A compressor's steel capsule has a three-pin mains terminal, 30 mm across, in the middle of its domed top. A plastic cover hides the live pins, and this part holds the cover in place.

- It stands on the dome, whose outside radius is 140 mm, concentric with the terminal.
- The cover is round, 46 mm outside with a 2 mm wall. Two opposite spring arms carry catches 47.4 mm across; their holding edges lie 2.7 mm above the cover's rim.
- The cover is pushed on by hand. It must then neither lift off nor shift sideways.
- The motor cable leaves through a window that runs from the cover's rim to 30 mm above it. At least 20 mm of that height must stay free.
- Pipe bosses on the dome come within 31 mm of its axis.
- The dome can reach 95 °C.
- 300 are needed a year.

The cover needs a seat, something for its catches to grip, and a wall round it. One ring gives all three. It is turned from S235, so that it can be welded to the steel dome.

The 42 mm bore clears the terminal by 6 mm all round. A ledge 2 mm up carries the cover's rim. Above it a groove, 48 mm across and 3 mm high, takes the catches with 0.3 mm of play in height. The land over the groove is 46.4 mm wide, so each catch hooks 0.5 mm under it and the cover has only 0.2 mm of side play. A cone opens the mouth to 47.9 mm, wider than the catches, and squeezes the arms in as the cover is pushed down.

The ring rises 7 mm above the ledge, which leaves 23 mm of the cable window. At 52 mm outside it stays 5 mm from the bosses, with room for the weld. Its flat underside touches the dome at the bore; the weld closes the gap at the rim.

The part in OpenSCAD (millimetres):

```openscad
// Terminal fence.

$fn = 180;

HOOD_D = 46;
HOOD_WALL = 2;

// ring round the terminal, into which the cover snaps
FENCE_D = 52;
FENCE_H = 9;
FENCE_LEDGE = 2;
FENCE_GROOVE = 3;
FENCE_BORE = HOOD_D - 2 * HOOD_WALL;
FENCE_MOUTH = HOOD_D + 0.4;
FENCE_GROOVE_D = HOOD_D + 2;

// A section given as diameter, height, revolved about z.
module turned(corners) {
    rotate_extrude()
        polygon([for (c = corners) [c[0] / 2, c[1]]]);
}

function fence_inside() = [
    [FENCE_MOUTH + 1.5, FENCE_H],
    [FENCE_MOUTH, FENCE_H - 1.5],
    [FENCE_MOUTH, FENCE_LEDGE + FENCE_GROOVE],
    [FENCE_GROOVE_D, FENCE_LEDGE + FENCE_GROOVE],
    [FENCE_GROOVE_D, FENCE_LEDGE],
    [FENCE_BORE, FENCE_LEDGE],
    [FENCE_BORE, 0]
];

module fence() {
    turned(concat(fence_inside(), [[FENCE_D, 0], [FENCE_D, FENCE_H]]));
}

fence();
```
